Side cover at the infeed of a sander's conveyor table; it also carries one end of a safety nose.

- Datum: the tail roller's axis; y toward the outfeed, z up, x outward from the table's side plate.
- Held on two M8 studs, ends at x 32, at y −90 and +100, z −36.5.
- Nose: about 5 kg, shared with the other side. It rocks on a shoulder pin at y −168, z −141.5 and is stopped by another at z +3.5. Pins: 8 mm shoulder, M6 thread.
- Stop switch inside the cover: two M4 screws, one above the other, 20 mm apart about z −56.5. Its tip reaches 31 mm ahead of them and must be set 0.5 mm from the nose's back, at y −233.
- Belt take-up: the M12 screw's head (y −55 to −63) and lock nut (y −15 to −21), at z 0, must be reached with the cover on.
- Close the gap above, up to the side plate.
- Room: a frame post from y +210; the bed's top at z 50.5.
- 150 a year; wood dust.

One sheet both covers the table's side and locates the nose and its switch.

- **Material and process:** 1.9 mm DC01, laser-cut and folded once, then powder-coated. At 150 a year this needs no special tools.
- **Switch ear:** the sheet reaches 31.6 mm ahead of its front edge to hold the switch. The nose's pins and the switch then sit in the same laser-cut blank, which keeps their spacing. Slots 7.5 mm long let the M4 screws move 1.75 mm each way to set the 0.5 mm gap.
- **Pin holes, 6.2 mm:** they pass the M6 thread but not the 8 mm shoulder, which seats on the sheet. Nuts are welded on behind.
- **Window, 64 × 58 mm:** a spanner reaches both the take-up screw and its lock nut, so the belt can be tracked with the cover on.
- **Top:** folded inward to 1 mm from the side plate. It closes the gap and stiffens the long edge.
- **Rear edge:** at y +180, 30 mm short of the frame post.

CAD program (FreeCAD, mm):

```python
"""Right skirt.

y and z count from the machine's zero: the tail roller's axis is at y -80, z 891.5.
x counts from the skirt's inner face, 32 outside the cheek, which is the table's side plate.
"""

import FreeCAD as App
import Part
from FreeCAD import Vector
import math

STOUT = 1.9
CLEAR = {3: 3.4, 4: 4.5, 5: 5.5, 6: 6.6, 8: 9, 10: 11, 12: 13.5, 14: 15.5, 16: 17.5, 20: 22}  # ISO 273, medium
SIDES = (-1, 1)
SAND_Z = 1000
OPENING = 50
CONVEYOR_T = 8
BED_Z, BED_T = SAND_Z - OPENING - CONVEYOR_T, 12
TABLE_TOP = BED_Z - BED_T
TAIL_Y = -80
TAIL_D = 101
TAIL_Z = BED_Z - TAIL_D / 2
STUD_LONG, STUD_Z, STUD_YS = 41, 855, (-170, 20)
CHEEK_END = -260
SKIRT_Y = 100
NOSE_LINE = [(-290, TABLE_TOP), (-315, 889), (-315, 767), (-280, 734)]
TRIP_Y = -248
TRIP_ZS = (750, 895)
TRIP_PIN_L = 10
NOSE_PLAY = 1  # under the head of each pin
SHORT_STUD = STUD_LONG - TRIP_PIN_L + NOSE_PLAY
LIMIT_TIP = 31
TRIP_SWITCH_Y, TRIP_SWITCH_Z = NOSE_LINE[1][0] + STOUT + 0.5 + LIMIT_TIP, 835


def pad(width, height, radius, span, y, z):
    """A rectangle with rounded corners, centred on (y, z), over its span in x."""
    box = Part.makeBox(span[1] - span[0], width, height, Vector(span[0], y - width / 2, z - height / 2))
    return box.makeFillet(radius, [e for e in box.Edges if e.BoundBox.XLength > STOUT / 2])


def hole(diameter, y, z):
    return Part.makeCylinder(diameter / 2, 3 * STOUT, Vector(-STOUT, y, z), Vector(1, 0, 0))


def slot(length, width, y, z):
    r, half = width / 2, (length - width) / 2
    a, b = Vector(-STOUT, y - half, z - r), Vector(-STOUT, y + half, z - r)
    c, d = Vector(-STOUT, y + half, z + r), Vector(-STOUT, y - half, z + r)
    edges = [
        Part.LineSegment(a, b).toShape(),
        Part.Arc(b, Vector(-STOUT, y + half + r, z), c).toShape(),
        Part.LineSegment(c, d).toShape(),
        Part.Arc(d, Vector(-STOUT, y - half - r, z), a).toShape(),
    ]
    return Part.Face(Part.Wire(edges)).extrude(Vector(3 * STOUT, 0, 0))


def folded(stud):
    """The top of the skirt, bent in toward the cheek. The inner radius is one thickness."""
    def at(x, z):
        return Vector(x, CHEEK_END, z)

    x, z = -STOUT, TABLE_TOP - 2 * STOUT  # centre of the bend
    inner, outer = STOUT, 2 * STOUT
    k = math.sqrt(0.5)
    end = 1 - stud
    edges = [
        Part.LineSegment(at(STOUT, SKIRT_FOLD), at(STOUT, z)).toShape(),
        Part.Arc(at(STOUT, z), at(x + k * outer, z + k * outer), at(x, TABLE_TOP)).toShape(),
        Part.LineSegment(at(x, TABLE_TOP), at(end, TABLE_TOP)).toShape(),
        Part.LineSegment(at(end, TABLE_TOP), at(end, TABLE_TOP - STOUT)).toShape(),
        Part.LineSegment(at(end, TABLE_TOP - STOUT), at(x, TABLE_TOP - STOUT)).toShape(),
        Part.Arc(at(x, TABLE_TOP - STOUT), at(x + k * inner, z + k * inner), at(0, z)).toShape(),
        Part.LineSegment(at(0, z), at(0, SKIRT_FOLD)).toShape(),
        Part.LineSegment(at(0, SKIRT_FOLD), at(STOUT, SKIRT_FOLD)).toShape(),
    ]
    return Part.Face(Part.Wire(edges)).extrude(Vector(0, SKIRT_Y - CHEEK_END, 0))


SKIRT_LOW = NOSE_LINE[-1][1]
SKIRT_FOLD = TABLE_TOP - 2 * STOUT - 1


def skirt(stud):
    """A side cover of the table: its inner face on x = 0, its top folded in toward the cheek."""
    sheet = Part.makeBox(STOUT, SKIRT_Y - CHEEK_END, SKIRT_FOLD - SKIRT_LOW, Vector(0, CHEEK_END, SKIRT_LOW))
    corners = [e for e in sheet.Edges if abs(e.CenterOfMass.z - SKIRT_LOW) < 0.01 and e.Length < 2 * STOUT]
    return sheet.makeFillet(5, corners).fuse(folded(stud))


part = skirt(SHORT_STUD)
part = part.fuse(pad(2 * (CHEEK_END - TRIP_SWITCH_Y + 10), 44, 5, (0, STOUT), CHEEK_END, TRIP_SWITCH_Z)).removeSplitter()

cuts = [hole(CLEAR[8], y, STUD_Z) for y in STUD_YS]
cuts += [hole(6.2, TRIP_Y, z) for z in TRIP_ZS]
cuts.append(pad(64, 58, 8, (-STOUT, 2 * STOUT), TAIL_Y - 40, TAIL_Z))  # a spanner reaches the take-up screw and its nut here
cuts += [slot(CLEAR[4] + 3, CLEAR[4], TRIP_SWITCH_Y, TRIP_SWITCH_Z + s * 10) for s in SIDES]  # the EN 50047 switch is set 0.5 off the nose

result = part.cut(cuts).removeSplitter()
Part.show(result)
```
